Eight wheels carry a pallet shuttle along steel rails at up to 1.5 m/s, in stores down to -20 °C, and each needs a tread that grips and runs quietly. The steel rim is 124 mm across and 35 mm wide, knurled and primed, with two grooves 4 mm wide and 2 mm deep that start 8 and 23 mm from its inner side; its axle lies 70 mm above the rail. A wheel carries 2.2 kN, or 4.4 kN at a gap, and may have to pass 85 Nm; the yearly need is 1,600.

A loose ring pressed onto the rim could creep under 85 Nm, so the polyurethane is moulded straight onto it. At 1,600 a year one mould pays for itself.

The axle height fixes the outside at 140 mm, which leaves 8 mm of tread over the rim. The material flows into both grooves and forms two ribs that hold it sideways, while bond and knurl take the torque. At the rim, 85 Nm is 1,370 N over about 13,600 mm2, or only 0.1 MPa.

The tread is flat over 30 of its 35 mm to spread the load on the rail, with edges rounded to 2.5 mm. Grip and stiffness at -20 °C have to be tested.

The part in build123d (millimetres):

```python
"""Tyre. Z runs along the axle, toward the wheel's outer face; the rim's inner side lies at Z 40."""

from build123d import *

WHEEL_D, RIM_D, WHEEL_W = 140, 124, 35
FACE_AT = 75
RIM_GROOVE_INS, RIM_GROOVE_W, RIM_GROOVE_H = (8, 23), 4, 2  # key the tyre to its rim sideways


def outline(points, plane=Plane.XY):
    """A polygon on a plane; a third number rounds that corner."""
    with BuildSketch() as shape:
        with BuildLine():
            Polyline(*(p[:2] for p in points), close=True)
        make_face()
        for x, y, *radius in points:
            if radius:
                fillet(shape.vertices().sort_by_distance((x, y, 0))[0], radius[0])
    face = shape.face()
    return plane * (face if face.normal_at().Z > 0 else -face)


def turn(profile):
    """Revolves (radius, height) points about Z."""
    revolve(outline(profile, Plane.XZ), Axis.Z)


TYRE_BACK = FACE_AT - WHEEL_W
RIM_GROOVES = [(TYRE_BACK + start, TYRE_BACK + start + RIM_GROOVE_W) for start in RIM_GROOVE_INS]


def rim(grooved=True):
    r, root = RIM_D / 2, RIM_D / 2 - RIM_GROOVE_H
    grooves = [point for z0, z1 in RIM_GROOVES for point in ((r, z0), (root, z0), (root, z1), (r, z1))]
    return [(r, TYRE_BACK), *(grooves if grooved else []), (r, FACE_AT)]


r = WHEEL_D / 2
with BuildPart() as tyre:
    turn([(r, TYRE_BACK, 2.5), (r, FACE_AT, 2.5), *reversed(rim())])

result = tyre.part
```
